The rod carries a gripper piston's force to a cross pin that swings two jaws. Datum: the top face of the piston assembly, with the piston at the top of its 6.4 mm stroke.

- Below the datum, the rod enters a 7.00 mm bore and may reach 5.3 mm down. An O-ring for a 7 mm shaft seals there.
- An M4 screw from below, its tip 2.7 mm above the datum, clamps rod and piston with about 2,250 N.
- A guide bore, 9.98 mm once fitted, runs from 1.5 to 7.5 mm. A seal for a 10 mm rod follows, up to 10 mm.
- The 4 mm hardened cross pin sits 23.7 mm up and must stay fast. The jaw forks pass on both sides of the rod, with their inner faces 5.4 mm apart. Beside the rod they reach up to 5.7 mm below the pin's centre.
- Space above ends at 32.5 mm.
- Load: 344 N, at worst all on one side, 4.75 mm off the axis.
- Greased, indoor use; 1,500 a year.

Stainless bar is turned, then ground to 9.95 mm, which leaves 0.03 mm of play in the guide and a smooth surface for the seal.

The lower end steps down to a 6.96 mm spigot, 5 mm long. The shoulder takes the clamp load, and the spigot's end stays 0.3 mm clear of the bottom. The M4 thread is 9 mm deep, more than the 7.7 mm that the screw enters. Around it the spigot carries 2,250 / 25.5 = 88 MPa.

Two milled flats leave a 5 mm tongue, 0.2 mm clear of each fork. They start 17.9 mm up, 5.8 mm below the pin's centre and so just below the forks. At the bottom of the stroke the seal reaches 16.4 mm along the rod, so it always runs on the full round.

The cross hole is reamed to 3.97 mm for a press fit and countersunk on the side where the pin enters. With all the load on one side, the pin presses on the hole's edge with about 135 MPa.

The part in CadQuery (millimetres):

```python
"""Rod 25."""

import math
import cadquery as cq

PITCH = {2.5: 0.45, 3: 0.5, 4: 0.7, 5: 0.8, 6: 1.0}  # ISO metric coarse threads
DRILL_POINT = 140
THREAD_MOUTH = 0.2  # countersink at each tapped hole
LEAD_IN = 0.3  # chamfer at bores, spigots and outside edges
PIN_PRESS = 0.03
ROD_PLAY = 0.05
PILOT_PLAY = 0.04
SEAL_LAND = 1


class Size:
    """The sizes of one gripper. Pairs read (16 mm bore, 25 mm bore); heights are from the base, jaws open."""

    def __init__(s, bore):
        def pair(small, large):
            return small if bore == 16 else large

        # Body
        s.height, s.slot_depth = pair((45, 14.5), (60, 21.5))
        s.pivot_z = pair(37.5, 48)
        s.seal_groove = pair(2, 2.5)  # open seat for the rod seal and the guide bush
        s.bush_len = pair(4, 6)
        # Rod and piston
        s.stroke = pair(4.7, 6.4)
        s.rod_d, s.spigot_d, s.spigot_len = pair((6, 4, 4.5), (10, 7, 5))
        s.tongue_t, s.tongue_below, s.tongue_above = pair((3.4, 4.8, 3), (5, 5.8, 4.5))  # about the centre pin
        s.pin_d = pair(3, 4)  # centre pin
        s.screw, s.rod_thread = pair((2.5, 5), (4, 9))  # ISO 4762
        s.bumper_t = pair(1, 1.5)

        # Worked out
        s.floor_z = s.height - s.slot_depth
        s.seal_top = s.floor_z - SEAL_LAND
        s.bush_z = s.seal_top - s.seal_groove - s.bush_len
        s.pin_z = s.pivot_z + s.stroke / 2
        s.shoulder_z = s.bush_z - s.bumper_t
        s.rod_pin = s.pin_z - s.shoulder_z
        s.rod_top = s.rod_pin + s.tongue_above


LARGE = Size(25)


def point_length(d):
    return d / 2 / math.tan(math.radians(DRILL_POINT / 2))


def drilled_depth(thread, depth):
    """A blind tapped hole is drilled three pitches deeper than its thread."""
    return depth + 3 * PITCH[thread]


def half_section(points):
    """A closed half section (radius, height) to revolve about Z."""
    return cq.Workplane("XZ").polyline(points).close()


def tapped_hole(thread, depth, drilled):
    """The room of a countersunk blind thread, down from the origin."""
    r, core = thread / 2, (thread - PITCH[thread]) / 2
    return half_section([(0, 0), (r + THREAD_MOUTH, 0), (r, -THREAD_MOUTH), (r, -depth), (core, -depth),
                         (core, -drilled), (0, -drilled - point_length(2 * core))]).revolve(360, (0, 0), (0, 1))


s = LARGE

r, spigot = (s.rod_d - ROD_PLAY) / 2, (s.spigot_d - PILOT_PLAY) / 2
thread = (
    tapped_hole(s.screw, s.rod_thread, drilled_depth(s.screw, s.rod_thread))
    .rotate((0, 0, 0), (1, 0, 0), 180)
    .translate((0, 0, -s.spigot_len))
)
flats = (  # two flats leave the tongue
    cq.Workplane("XY", origin=(0, 0, s.rod_pin - s.tongue_below))
    .rarray(1, s.tongue_t + s.rod_d, 1, 2)
    .rect(s.rod_d, s.rod_d)
    .extrude(s.tongue_below + s.tongue_above)
)
bar = (
    half_section([(0, -s.spigot_len), (spigot - LEAD_IN, -s.spigot_len), (spigot, LEAD_IN - s.spigot_len), (spigot, 0),
                  (r - LEAD_IN, 0), (r, 2 * LEAD_IN), (r, s.rod_top - LEAD_IN), (r - LEAD_IN, s.rod_top), (0, s.rod_top)])
    .revolve(360, (0, 0), (0, 1))
    .cut(flats)
    # the centre pin is pressed in from the front
    .copyWorkplane(cq.Workplane("XZ", origin=(0, -s.tongue_t / 2, s.rod_pin)))
    .cskHole(s.pin_d - PIN_PRESS, s.pin_d + 2 * LEAD_IN, 90, depth=s.tongue_t)
    .cut(thread)
)

result = bar
```
